A plastic cooking lid is taken off for washing every day, and this part, turned by wet hands without tools, clamps it to the hub above. Heights count from the underside of the lid's flat centre. The hub is aluminium with an M36 × 1.5 thread that reaches from 0.5 mm above the datum to 13.5 mm below it. The lid's centre is 3.5 mm thick and flat to a radius of 76 mm; it should be supported well out from the bore, because users lean on the head with up to 160 N. A stirrer can rise to 27 mm below the datum. The part hangs in steam at 100 °C with fat splashes, and is washed in alkaline detergent. The maker needs 2,000 a year.

An aluminium nut would gall on the aluminium hub and corrode in alkaline wash. PPS with 40% glass stands steam, fat and detergent, and it keeps a thread in shape when hot. The form is moulded.

The nut is 92 mm across, so it supports the lid out to 46 mm radius and fills a hand. A 7 mm high rim gives the grip, and six ribs underneath give the fingertips a hold when everything is greasy. A hand's 3 N m makes roughly 3 / (0.2 × 0.036) = 417 N of clamping force, ample for a lid.

The plate is 3 mm thick. A central collar 12 mm high uses nearly all of the hub's thread below the lid and stays 15 mm above the stirrer's highest point. Its wall is 3 mm outside the thread, like the plate. In the moulding it is at least (42 − 34.4) / 2 = 3.8 mm, because the plain bore must stay under the thread's 34.4 mm core; the collar therefore cools a little later than the plate, but its bore is cut true afterwards.

An unscrewing core would complicate the tool. The bore is moulded plain, then bored and threaded on a lathe.

The model, in CadQuery:

```python
"""Lid nut."""

import cadquery as cq

HUB_THREAD = 36
NUT_D, NUT_T, NUT_H = 92, 3, 12

bore = HUB_THREAD

r, hub = NUT_D / 2, HUB_THREAD / 2 + 3

nut = (
    cq.Workplane("XZ")
    .polyline(
        [
            (bore / 2, 0),
            (r, 0),
            (r - 0.2, -7),
            (r - 2.6, -7),
            (r - 2.8, -NUT_T),
            (hub + 0.2, -NUT_T),
            (hub, -NUT_H),
            (bore / 2, -NUT_H),
        ]
    )
    .close()
    .revolve(360, (0, 0, 0), (0, 1, 0))
    .edges("%CIRCLE")
    .filter(lambda e: abs(e.Center().z + NUT_T) < 0.01)
    .fillet(0.8)
)

# finger ribs
ribs = (
    cq.Workplane("XY")
    .workplane(offset=-NUT_T + 0.5)
    .polarArray((r + hub) / 2 - 1.5, 0, 360, 6)
    .rect(r - hub - 1, 2.2)
    .extrude(-4, taper=2)
)

result = nut.union(ribs)
```
